In our vacuum valve a carriage brings two plates over the port. This part must halt both plates there while the carriage runs on 10.5 mm and spreads them. Datum: the plates' common centre, x toward closing.

- The body's end wall, which it meets, is at x = 59.5.
- The carriage has a slot 15.3 mm wide up to x = 44, then 8.6 mm wide, with 2.8 mm thick ledges beside it.
- Two leaf springs, 1 mm thick, are fixed to this part with their roots at x = 34 to 44 and slide on those ledges. Their 5 mm wide tips reach back to x = −4.
- Each plate has a cross strap with a neck from x = −3 to 0. It lies 1.1 to 4.1 mm from the mid-plane and moves out 1.9 mm.
- The plates rest 4.1 mm from the mid-plane.

A jam can load it with 1,374 N. Vacuum of 1e-10 mbar, no grease, 200 °C. We build 1,000 valves a year.

One piece has to reach from the end wall back to the plates' centre, so it is a flat tongue with a nose in front and lugs at the rear. It is milled from 15 × 8 mm bar in 316L. The bar's width runs in the 15.3 mm slot, and its height fits between the plates.

- **Tongue:** 3 mm thick against the 2.8 mm ledges. The leaves on its two faces can then slide with 0.1 mm each instead of clamping the carriage.
- **Nose:** 8 mm wide, ending at 59.5 mm. A jam gives 1,374/(8 × 3) = 57 MPa.
- **Lugs:** notches 3.3 mm long hold the 3 mm strap necks fore and aft but let them rise. At full lift a strap's underside is 3 mm from the mid-plane, still 1 mm inside the 4 mm lugs.
- **Gap between lugs:** 6 mm, for the 5 mm spring tips.
- **Rivet holes:** two of 2.6 mm at x = 37 fix both leaves at once.

The part in build123d (millimetres):

```python
"""Spring stop."""

from build123d import *

BODY_END = 71
END_T = 11.5
END_X = BODY_END - END_T
NOSE = END_X
BALL_D, LIFT = 6, 1.9
PLATE_Z = BALL_D - LIFT
CARRIAGE_T = 8
STRAP_W = 6
STRAP_T = 3
STRAP_NECK = STRAP_W / 2
NOSE_W, NOSE_R = 8, 3
STOP_W, STOP_T, LUG_X, NOTCH_Z, PLAY = 15, 3, 5.5, PLATE_Z - STRAP_T - 0.2, 0.3
LEAF_WAY = 6
LEAF_END = 44
RIVETS, RIVET_HOLE = [(37, 3.5), (37, -3.5)], 2.6
UP = (Align.CENTER, Align.CENTER, Align.MIN)
FLIP = Rot(180, 0, 0)

with BuildPart() as p:
    Box(2 * LUG_X, STOP_W, CARRIAGE_T)
    Box(2 * LUG_X, LEAF_WAY, CARRIAGE_T, mode=Mode.SUBTRACT)
    with BuildSketch(), Locations((-LUG_X, 0)):
        Rectangle(LUG_X + LEAF_END - NOSE_R, STOP_W, align=(Align.MIN, Align.CENTER))
        Rectangle(LUG_X + NOSE, NOSE_W, align=(Align.MIN, Align.CENTER))
        fillet(vertices().sort_by_distance((LEAF_END, 0))[:2], NOSE_R)
    extrude(amount=STOP_T / 2, both=True)
    with Locations(Pos(), FLIP), Locations((-STRAP_NECK / 2, 0, NOTCH_Z)):
        Box(STRAP_NECK + PLAY, STOP_W, CARRIAGE_T, align=UP, mode=Mode.SUBTRACT)
    with Locations(*RIVETS):
        Hole(RIVET_HOLE / 2)

result = p.part
```
